On top of a toy quadcopter, in the middle, sits a round red window that looks like a lamp's, with no lamp behind it. That window is this part.

Its seat in the upper shell is z 0. Above it the shell's rim is 13.2 mm across and 1.2 mm high. Below it a round bore runs down, 13.2 mm across at the top and about 13.4 at its lower edge, which lies 9.85 mm under the seat and is free underneath. The seat is a narrow ledge, broken on two opposite sides by gaps 5.2 mm wide. A bridge 2.4 mm wide crosses the bore between the other two sides. In its middle a 3.4 mm pad stands 1.2 mm above the seat. Wiring begins about 12 mm below the seat.

It must go in from above by hand, stay in when the toy lands on its back, and show no fixings. We make 50,000 toys a year.

The window has to look like glass, so it is clear red polystyrene, moulded. That material is brittle, and this decides the fixing. Short clips would crack, but the deep bore has room for long ones.

Two hooks go down through the gaps in the ledge, 10 mm long and about 0.9 thick, and snap under the bore's lower edge with barbs of 0.65. Each bends about 0.55 on the way in. As a flat strip that is 1.5 × 0.9 × 0.55 / 10² = 0.7% strain. Their curve across the width raises it somewhat, so I keep them to 40° of the circle, 4.4 mm wide.

The cap is 13 mm across with a 0.9 wall, and rises 2.5 above the seat, which clears the pad beneath. Two raised rings decorate it. The gate is in the skirt, below the shell's rim.

The model, in build123d:

```python
"""Dome."""

import math
from build123d import *

draft = 0.6
dome_d, dome_rise, dome_wall = 13, 1.3, 0.9
dome_seat_z, dome_rim_z = 19.3, 20.5
dome_hook_l, dome_hook_span, dome_barb = 10, 40, 0.65


def lean(height, angle=draft):
    return abs(height) * math.tan(math.radians(angle))


r, h = dome_d / 2, dome_rim_z - dome_seat_z
with BuildPart() as dome:
    with BuildSketch(Plane.XZ):
        with BuildLine():
            Polyline((0.8, h + dome_rise), (0, h + dome_rise), (0, h + dome_rise - dome_wall), (0.8, h + dome_rise - dome_wall))
            RadiusArc((0.8, h + dome_rise - dome_wall), (r - dome_wall, h - 0.5), 18)
            Polyline((r - dome_wall, h - 0.5), (r - dome_wall, 0), (r, 0), (r, h + 0.1))
            RadiusArc((r, h + 0.1), (0.8, h + dome_rise), -19)
        make_face()
        for ring in (2.4, 4.6):  # beads
            with Locations((ring, h + dome_rise - ring**2 / 36 - 0.25)):
                Circle(0.45)
    revolve(axis=Axis.Z)
    for turn in (0, 180):  # hooks that snap under the shell
        with BuildSketch(Plane.XZ.rotated((0, 0, turn - dome_hook_span / 2))):
            e, tip = lean(dome_hook_l), -dome_hook_l - 1.6
            Polygon((r - dome_wall, 0), (r - dome_wall + 0.2, tip), (r - 0.05, tip), (r + dome_barb, -dome_hook_l - 0.3), (r + dome_barb, -dome_hook_l), (r + e, -dome_hook_l), (r, 0), align=None)
        revolve(axis=Axis.Z, revolution_arc=dome_hook_span)

result = dome.part
```
